This shaft guides one jaw of a pneumatic gripper and ties it to the other jaw through a pinion. Positions are in millimetres from the end that is screwed to the jaw.

- Jaw seat: 9.5 bore, 12.5 deep. Its last 1.6 is a 9.4 pocket with a flat 3.305 from the axis, on the pinion's side. A #10-32 screw reaches 6.6 into the shaft.
- Two bushings of 9.535 bore sweep 15.9 to 34.9 and 61.9 to 81.0 over the 12.7 stroke. The last wiper reaches 83.7.
- The free end must stay short of 90, the other jaw's face.
- Pinion: 22 teeth, module 0.7, 20 degrees, axis 11.43 from the shaft's; it passes from 42.1 to 54.8.
- Loads: 14 N m of bending, 312 N at the teeth.
- Chips and coolant; 2,000 a year.

The length has to lie between 83.7 and 90 mm; 88.5 mm keeps the shaft in its last wiper and inside the other jaw. The diameter is 9.495 mm, for 0.04 mm of play in the bushings. Bending is 14,000 / 84 = 167 MPa in the full round. The tooth roots cut in to 2.86 mm from the axis and leave a section modulus of 57 mm³ in the worst direction, so there it can reach 14,000 / 57 = 246 MPa. A notch factor of 3 at the roots makes that about 740 MPa; hardened 420 yields at about 1,300 MPa, so a single grip does no harm. But each grip repeats the load, and the roots then see 370 ± 370 MPa. With a fatigue limit of about 450 MPa as cut and a tensile strength of about 1,600 MPa, they bear 1 / (1/450 + 1/1,600) = ± 350 MPa, and less in coolant, so they can crack in time. The roots must be peened with 0.1 mm glass beads, and a peened shaft has yet to be cycled at 14 N m in coolant.

Eleven tooth gaps span 36.5 to 60.3 mm, which leaves 1.6 mm to the bushings at both ends of travel. The pitch line lies 3.73 mm from the axis, deep in the round, where the teeth are 5.9 mm wide. Their roots are rounded.

Teeth and wet service call for hardened 420 stainless. The shaft is turned, the teeth are cut while it is soft, and it is then hardened, peened at the tooth roots and ground. One flat on an 8.6 mm tang squares the teeth to the pinion, and the teeth are cut with the shaft located on that flat. Cones at both ends lead the wipers on.

The part in build123d (millimetres):

```python
"""Rack shaft. The teeth and the flat face +Y."""

import math
from collections import namedtuple
from build123d import *

INCH = 25.4
Thread = namedtuple("Thread", "name major pitch drill")
NO_10 = Thread("10-32", 0.190 * INCH, INCH / 32, 4.0)
Tapped = namedtuple("Tapped", "thread full drilled mouth")
TAP_LEAD = 1.5  # pitches by which a bottoming tap runs past the full thread
DRILL_ANGLE, LEAD_ANGLE = 118, 30  # a drill's point; lead-in on shafts and for press fits
SEAL_LEAD_ANGLE, SEAL_LEAD_R = 20, 1  # ISO 3601-2 lead-in of a bore that squeezes an O-ring, and the radius where it runs in
EDGE, MOUTH = 0.2, 0.3  # broken edges; chamfer at a seat's mouth
BODY_L = 2.25 * INCH
PAD_T = 1  # shock pads of 90 Shore A on the rods end both strokes and set the closed gap
STROKE = 0.5 * INCH  # of each jaw
JAW_Y = BODY_L / 2 + PAD_T
SHAFT_Z = 0.45 * INCH
SHAFT_D, SHAFT_L, SHAFT_CHAMFER = 3 / 8 * INCH - 0.03, 88.5, 0.4
SHAFT_CENTRE_D, SHAFT_CENTRE_ANGLE = 2.2, 120  # shallow centre in the free end
SHAFT_HOLE = Tapped(NO_10, 7.3, 10, 5)
TANG_D, TANG_L, TANG_FLAT = 8.6, 1.8, 3.3  # the rack shaft's one flat, from its axis, squares the teeth to the pinion
MODULE = 0.7
TEETH = 22
PRESSURE_ANGLE = 20
PITCH_R, TOOTH_PITCH, ROOT_R = MODULE * TEETH / 2, math.pi * MODULE, 0.3 * MODULE
RACK_GAPS, RACK_LINE = 11, SHAFT_Z - PITCH_R  # the pitch line lies deep in the shaft, where the teeth are wide
RACK_TOP, RACK_TOP_L = RACK_LINE + MODULE, (RACK_GAPS - 1) * TOOTH_PITCH
SEAT_DEPTH = 12.5
SHAFT_Y = JAW_Y + SEAT_DEPTH  # the screwed end
RACK_MIDDLE = SHAFT_Y + STROKE / 2  # from the screwed end: at half stroke it lies at the pinion
RACK_FIRST = RACK_MIDDLE - (RACK_GAPS - 1) / 2 * TOOTH_PITCH
DRILL_POINT = 0.5 / math.tan(math.radians(DRILL_ANGLE / 2))  # times the diameter
LEAD, SEAL_LEAD = (1 / math.tan(math.radians(angle)) for angle in (LEAD_ANGLE, SEAL_LEAD_ANGLE))  # length of a lead-in, times its width


def half_section(rows, rounded=()):
    """Half the section of a round shape about Z, from rows of (diameter, z). The rounded ones are where a seal's lead-in runs in."""
    with BuildSketch(Plane.XZ) as section:
        Polygon(*[(d / 2, z) for d, z in rows], align=None)
        for d, z in rounded:
            fillet(section.vertices().sort_by_distance((d / 2, z))[0], SEAL_LEAD_R)
    return section.sketch


def bore(face, points, rows, rounded=()):
    """Cuts a stepped hole, given as rows of (diameter, depth), at each point of a face."""
    closed = [(0, 0), *rows] + ([(0, rows[-1][1])] if rows[-1][0] else [])
    with BuildPart(mode=Mode.PRIVATE) as cutter:
        revolve(half_section([(d, -depth) for d, depth in closed], [(d, -depth) for d, depth in rounded]), Axis.Z)
    with Locations(face), Locations(*points):
        add(cutter.part, mode=Mode.SUBTRACT)


def mouth(d, width, slope=1, at=0):
    return [(d + 2 * width, at), (d, at + width * slope)]


def drilled(d, depth):
    return [(d, depth), (0, depth + DRILL_POINT * d)]


def tap_depth(hole):
    return hole.full + TAP_LEAD * hole.thread.pitch


def tapped(hole, slope=1):
    d, core, depth = hole.thread.major, hole.thread.drill, tap_depth(hole)
    return [*mouth(d, (hole.mouth - d) / 2, slope), (d, depth), (core, depth), *drilled(core, hole.drilled)]


def shaft_rows(tang):
    """From the screwed end. Cones at both ends lead the wipers on."""
    if tang:
        end = [(TANG_D - 2 * EDGE, 0), (TANG_D, EDGE), (TANG_D, TANG_L), (SHAFT_D, TANG_L + (SHAFT_D - TANG_D) / 2 * LEAD)]
    else:
        end = [(SHAFT_D - 2 * SHAFT_CHAMFER, 0), (SHAFT_D, SHAFT_CHAMFER * LEAD)]
    centre = SHAFT_CENTRE_D / 2 / math.tan(math.radians(SHAFT_CENTRE_ANGLE / 2))
    return [(0, 0), *end, (SHAFT_D, SHAFT_L - SHAFT_CHAMFER * LEAD), (SHAFT_D - 2 * SHAFT_CHAMFER, SHAFT_L), (SHAFT_CENTRE_D, SHAFT_L), (0, SHAFT_L - centre)]


lean = math.tan(math.radians(PRESSURE_ANGLE))
low, high = -1.25 * MODULE, 2 * MODULE
root, top = (TOOTH_PITCH / 4 + height * lean for height in (low, high))
with BuildSketch() as gap:
    Polygon((low, -root), (high, -top), (high, top), (low, root), align=None)
    fillet(gap.vertices().sort_by(Axis.X)[:2], ROOT_R)
with BuildPart() as shaft:
    revolve(half_section(shaft_rows(tang=True)), Axis.Z)
    bore(Plane.XY.reverse(), [(0, 0)], tapped(SHAFT_HOLE))
    with BuildSketch(Plane.YZ):
        # The flat with its lead-in, the tops of the teeth, and the gaps
        Polygon((TANG_FLAT - MOUTH, 0), (SHAFT_D, 0), (SHAFT_D, TANG_L), (TANG_FLAT, TANG_L), (TANG_FLAT, MOUTH * LEAD), align=None)
        with Locations((RACK_TOP, RACK_MIDDLE)):
            Rectangle(MODULE, RACK_TOP_L, align=(Align.MIN, Align.CENTER))
        with Locations(*[(RACK_LINE, RACK_FIRST + k * TOOTH_PITCH) for k in range(RACK_GAPS)]):
            add(gap.sketch)
    extrude(amount=SHAFT_D, both=True, mode=Mode.SUBTRACT)

result = shaft.part
```
